A pull-out side floor on an orchard platform rests on two parallel channel beams. At its outer edge a cross member has to join the beams and hold up the floor sheet, right where pickers stand to reach the tree.

The beams' inner faces are 1,163 mm apart and 65 mm high. The sheet lies on the beams' tops, and the member must support it at the same level. It should support the sheet as close inside its folded edge as possible. The sheet is fixed to it from above by two 6.4 mm blind rivets, 400 mm to either side of the middle; there is no access from below.

Worst case: 200 kg on the middle of this edge. The floor should not feel soft. Rain and wet leaves are normal. Yearly need: 80.

The member is a beam on two supports: 1,962 N × 1,163 / 4 = 570 N m. The support should lie close to the sheet's edge, and there are 65 mm of height, so a narrow tube on edge suits.

Rectangular tube 60 × 30 × 3 in S355 has, with its rounded corners, a section modulus of 7,060 mm³, which gives 81 MPa and a sag of 1.4 mm. A square 30 × 30 × 3 would reach 233 MPa and sag over 8 mm; it would hold, but pickers would feel it.

It is sawn square to 1,163 mm and welded between the beams with its top flush with theirs. At 60 mm it stays 5 mm above their lower edge.

The two rivet holes, 6.5 mm, go through the upper wall only. The rivets close inside the tube, so nobody needs to reach beneath, and the lower wall, which is in tension, stays whole around the middle, where it is pulled hardest. Powder coating follows after welding.

The beams close the tube's ends, and without a drain, rain that seeps in past the rivets would stay there, to rust and freeze. Two 6 mm holes through the lower wall let it out, one 50 mm from each end, where the bending moment is under a tenth of that in the middle.

The part in OpenSCAD (millimetres):

```openscad
// Edge tie. It lies along z with its top toward +y; the origin is in the middle of the tube.

$fn = 96;

SIDES = [-1, 1];
RIVET_HOLE = 6.5;
RAIL_Y = 645;
CHANNEL_W = 30;
CHANNEL_T = 6;
BEARER_WALL = 3;
EDGE_TIE_H = 60;
COMBI_H = 27;
SIDE_PLAY = 0.5;
WING_IN = RAIL_Y - CHANNEL_W - COMBI_H - SIDE_PLAY - CHANNEL_T;
EDGE_RIVET_Y = 400;
EDGE_DRAIN_D = 6;
EDGE_DRAIN_IN = 50;  // from each end, where the tube is hardly bent
eps = 0.01;

module rounded_rectangle(w, h, r) {
    offset(r = r) square([w - 2 * r, h - 2 * r], center = true);
}

// Rectangular hollow section along z, about its middle.
module box_tube(w, h, wall, length) {
    linear_extrude(length, center = true)
        difference() {
            rounded_rectangle(w, h, 1.5 * wall);
            rounded_rectangle(w - 2 * wall, h - 2 * wall, 0.5 * wall);
        }
}

// Cutter along y, through a wall whose middle is at y.
module wall_drill(d, wall, y, z) {
    translate([0, y, z])
        rotate([90, 0, 0])
            cylinder(d = d, h = wall + 2 * eps, center = true);
}

module edge_tie() {
    wall_y = (EDGE_TIE_H - BEARER_WALL) / 2;
    difference() {
        box_tube(CHANNEL_W, EDGE_TIE_H, BEARER_WALL, 2 * WING_IN);
        for (s = SIDES) {
            wall_drill(RIVET_HOLE, BEARER_WALL, wall_y, s * EDGE_RIVET_Y);
            wall_drill(EDGE_DRAIN_D, BEARER_WALL, -wall_y, s * (WING_IN - EDGE_DRAIN_IN));  // lets out rain that seeps past the rivets
        }
    }
}

edge_tie();
```
